On each side of a sweeper bucket, a bracket carries a leg that holds up the brush hood. I need the support under the bracket's rear arm.

The arm's underside is flat and square to the bucket's vertical side plate. Where your part goes, the arm reaches 71 mm out from that plate. Take the corner between the two as datum: the side plate is clear for 150 mm below it, down to a wear bar.

The leg's centre is 62 mm out from the side plate and 82 mm ahead of the middle of your part. Count on 5.4 kN downward there, the whole machine dropped on one leg, and let your part take all of it, although the bracket is welded to the side plate too. Mud and salt water will get at it. Two to a machine, so 300 a year.

A triangle in the corner turns the leg's push into a short bending moment on the side plate. I cut it by laser from 10 mm S355 plate; it has no bends and is the same on both sides of the machine.

It reaches 66 mm out, past the leg's centre and 5 mm short of the arm's edge, which leaves a ledge for the weld. It goes 100 mm down, well clear of the wear bar. At the side plate the moment is 5.4 kN × 62 mm = 335 N m. On a section of 10 × 100 mm that is 20 MPa.

The leg also stands 82 mm ahead, which twists the triangle with 5.4 kN × 82 mm = 443 N m. On the same section that is 141 MPa of shear, and 245 MPa together with the bending. S355 yields at 355 MPa, so the section at the side plate holds, with 1.4 in hand.

The top edge does not. There the twist bends the plate across its thickness, and 443 N m on 66 × 10 mm is 403 MPa. If it takes the whole load alone, the part as drawn yields under the arm. It must be cut from 12 mm plate, to the same outline: that brings the 403 MPa down to 280 MPa, or about 330 MPa with the push and the shear added.

Of the welds, the one under the arm works hardest: two runs of 66 mm, 10 mm apart, see 671 N/mm from the twist, 41 N/mm from the push, and 108 N/mm more at their ends because the push lands 29 mm outside their middle. On a 4 mm throat that is 205 MPa, where about 240 MPa is allowed, so weld both sides over the full length. The bracket's own weld to the side plate runs fore and aft and will in fact take most of the twist.

Both tips end in 8 mm flats. A sharp point would burn away under the torch and leave the weld nowhere to finish.

The model, in FreeCAD:

```python
"""Rest gusset."""

import FreeCAD as App
import Part
from FreeCAD import Vector

PLATE = 10
REST_GUSSET = (66, 100)

(w, h), toe = REST_GUSSET, 8
x = -PLATE / 2
profile = Part.makePolygon([
    Vector(x, 0, 0),
    Vector(x, 0, -h),
    Vector(x, toe, -h),
    Vector(x, w, -toe),
    Vector(x, w, 0),
    Vector(x, 0, 0),
])
result = Part.Face(profile).extrude(Vector(PLATE, 0, 0))
Part.show(result)
```
